Alumina slurry in lapping oil falls from the plates into a ring-shaped basin. We need its floor, 60 a year. If the drain chokes, the basin must hold the whole 12 litre charge below the inner wall's rim, or slurry reaches the bearings.

Radii are from the spindle's axis, depths from that rim.

- Outer wall: 728 mm inside, lower edge 85 mm deep. Inner wall: 348 mm outside, lower edge 72 mm deep.
- The floor falls 4° to the drain; on the axis its top would lie 53 mm deep.
- Drain pipe: vertical, 34 mm bore, 340 mm out.
- Four clean-out necks, 110.3 mm bore, square to the floor, 280 mm out along it, at 25°, 115°, 205° and 295° from the drain.
- Above, a turning skirt of 374 mm diameter comes down to 32 mm deep.

The floor is rinsed each shift and raked by hand from below.

With the drain choked, the basin holds 0.321 m² x 53 mm = 17 litres, against a charge of 12.

The floor is one flat sheet set aslant, so it needs no forming: 2 mm stainless 304, laser-cut, welded to both walls and passivated, as alumina and raking would wear off paint.

Tilting narrows a round hole. The inner one is therefore 349.2 mm: at 4° it measures 348.35 mm across the slope and still passes the 348 mm wall. The outside, 727.9 mm, drops into the outer wall.

At 4° the floor's high side stays 8 mm under the turning skirt, and its low edge stays inside the outer wall. At 5° that edge would come out below the wall.

The 34 mm drain hole ends 7 mm from the outer wall, so a puddle only 0.5 mm deep remains. Four 110.3 mm holes match the necks and let a hand through. Left as the laser cuts them, their upper edges could cut the hand that rakes. The upper edges of these holes and of the drain hole are therefore broken by 0.3 mm, before the floor is welded in.

CAD program (build123d, mm):

```python
"""Basin floor. Welded aslant between the two walls, with +X downhill. Drawn flat: z = 0 is its underside, which on the axis lies 55 mm below the inner wall's rim. It is rinsed from above; sludge and shards are raked out from below, through its hand holes."""

from math import cos, dist, radians, sin
from build123d import *

RUN = 0.06
EDGE = 0.5
EDGE_BREAK = 0.3  # on cut edges that a hand meets
CUT = Mode.SUBTRACT


def polar(r, angle):
    return r * cos(radians(angle)), r * sin(radians(angle))


def circle_of(count, r, start=0):
    return [polar(r, start + 360 * k / count) for k in range(count)]


BASIN_R = 366
BASIN_INNER_R = 172
BASIN_T = 2
BASIN_FALL = 4
DRAIN_R = 340
DRAIN_ANGLE = 200
DRAIN_D = 38
CLEAN_OUTS = circle_of(4, 280, 45 - DRAIN_ANGLE)
CLEAN_OUT_D = 114.3


def outline(points, plane=Plane.XY):
    """A polygon; a third number rounds that corner."""
    with BuildSketch() as sketch:
        Polygon(*[p[:2] for p in points], align=None)
        for p in points:
            if len(p) > 2 and p[2]:
                fillet(sketch.vertices().sort_by_distance((p[0], p[1], 0))[0], p[2])
    return plane * sketch.sketch


def rounds(d, start, end, places=((0, 0),), plane=Plane.XY, mode=Mode.ADD):
    with Locations(*[plane.location * Pos(*p, (start + end) / 2) for p in places]):
        Cylinder(d / 2, abs(end - start), mode=mode)


def holes(d, start, end, places=((0, 0),), plane=Plane.XY):
    rounds(d, start, end, places, plane, CUT)


def turned(profile, edge=EDGE, mode=Mode.ADD, leads=None):
    """Revolves (radius, height) points about Z, with the square outer corners chamfered; leads gives single points a chamfer of their own."""
    ring = [Vector(p[0], p[1]) for p in profile]
    hand = sum(a.cross(b).Z for a, b in zip(ring, ring[1:] + ring[:1]))
    points = []
    for k, p in enumerate(ring):
        come, go = p - ring[k - 1], ring[(k + 1) % len(ring)] - p
        room, lead = min(come.length, go.length), (leads or {}).get(profile[k])
        size = edge * (room > 2.5 * edge) if lead is None else room if room < 1.2 * lead else lead
        if size and p.X > 0 and len(profile[k]) == 2 and abs(come.dot(go)) < 1e-6 and come.cross(go).Z * hand > 0:
            points += [tuple(p - come.normalized() * size)[:2], tuple(p + go.normalized() * size)[:2]]
        else:
            points.append(profile[k])
    revolve(outline([p for k, p in enumerate(points) if dist(p[:2], points[k - 1][:2]) > 1e-6], Plane.XZ), Axis.Z, mode=mode)


def stepped(start, outside, bore=0, zero=0, edge=EDGE):
    """A turned body that rises from start in steps of (diameter, up to), outside and in its bore; zero is the height of its origin.
    Two more numbers on a step are the chamfers at its lower and upper end."""
    def side(steps):
        lows = [start] + [step[1] for step in steps]
        return [((d / 2, z - zero), lead) for (d, top, *leads), low in zip(steps, lows) for z, lead in zip((low, top), leads or (None, None))]
    points = side(outside) + side(bore if isinstance(bore, list) else [(bore, outside[-1][1])])[::-1]
    turned([p for p, lead in points], edge, leads=dict(points))


with BuildPart() as part:
    stepped(0, [(2 * (BASIN_R - BASIN_T) - RUN, BASIN_T)], 2 * (BASIN_INNER_R + BASIN_T) + 1.2, edge=0)
    holes(DRAIN_D - 2 * BASIN_T, 0, BASIN_T, [(DRAIN_R / cos(radians(BASIN_FALL)), 0)])
    holes(CLEAN_OUT_D - 2 * BASIN_T, 0, BASIN_T, CLEAN_OUTS)
    # The upper edges of the drain and the hand holes; those along the two walls stay square for their welds
    chamfer(part.edges().group_by(Axis.Z)[-1].filter_by(lambda edge: edge.radius < CLEAN_OUT_D / 2), EDGE_BREAK)

result = part.part
```
